A bottle-top pump draws its liquid through two telescoping tubes, so that one pump can empty bottles 210 to 280 mm deep. This is the outer, fixed tube.

Depths are below the bottle's rim, on the pump's axis.

- Inlet valve: a 7.2 mm spigot starts under a shoulder at 9 mm, swells to a 7.7 mm barb and ends at 20.5 mm.
- Inner tube: 6 mm outside. A plug on its upper end has a 7.2 mm sealing land, whose underside is 156 mm above the tube's tip. It slides in the outer tube with about 10 N and must stay sealed at every setting.
- Return tube: runs alongside, its near face 4.9 mm from the axis.

Suction is about 0.1 bar. The tube stands in water, ethanol or acetone, and goes through 121 °C steam. 8,000 are needed each year.

One plain length of FEP tube does this job. FEP resists all the liquids and the steam, and it is soft enough to stretch over the barb and seal on the sliding land. Stock tube cut square needs no tooling.

The bore is 7 mm. That gives 0.2 mm of interference on the spigot and on the plug's land, and the 7.7 mm barb stretches it by 10%, which keeps it from slipping off under the 10 N of the sliding tube.

With a 1 mm wall the outside is 9 mm, which leaves 0.4 mm to the return tube.

The length is 154 mm, from the valve's shoulder at 9 mm to 163 mm below the rim. In a 280 mm bottle the plug's land sits at 280 - 156 = 124 mm, so 39 mm of tube still guides the inner one. In a 210 mm bottle the land is at 54 mm, well below the valve's spigot. One length therefore covers the whole range.

CAD program (FreeCAD, mm):

```python
"""Filling tube. Its origin lies on the axis at its lower end, 163 mm below the bottle's rim, and z points up.

Names ending in _Z or _TOP are heights above the bench on which the bottle stands.
"""

import FreeCAD as App
import Part
from FreeCAD import Vector

RIM_Z = 223
BLOCK_Z = RIM_Z
INLET_H = 12.5
WASHER_T = 1
FILL_TOP = BLOCK_Z + INLET_H - WASHER_T
FILL_NOSE = 3
FILL_THREAD = 9
FILL_HEX = 6
FILL_CONE = 2.5
DIP_D = 9
DIP_WALL = 1
DIP_Z = 60
DIP_BORE = DIP_D - 2 * DIP_WALL
DIP_TOP = FILL_TOP - FILL_NOSE - FILL_THREAD - FILL_HEX - FILL_CONE

d = DIP_D
bore = DIP_BORE
length = DIP_TOP - DIP_Z

piece = Part.makeCylinder(d / 2, length)
piece = piece.cut(Part.makeCylinder(bore / 2, length))

result = piece
Part.show(result)
```
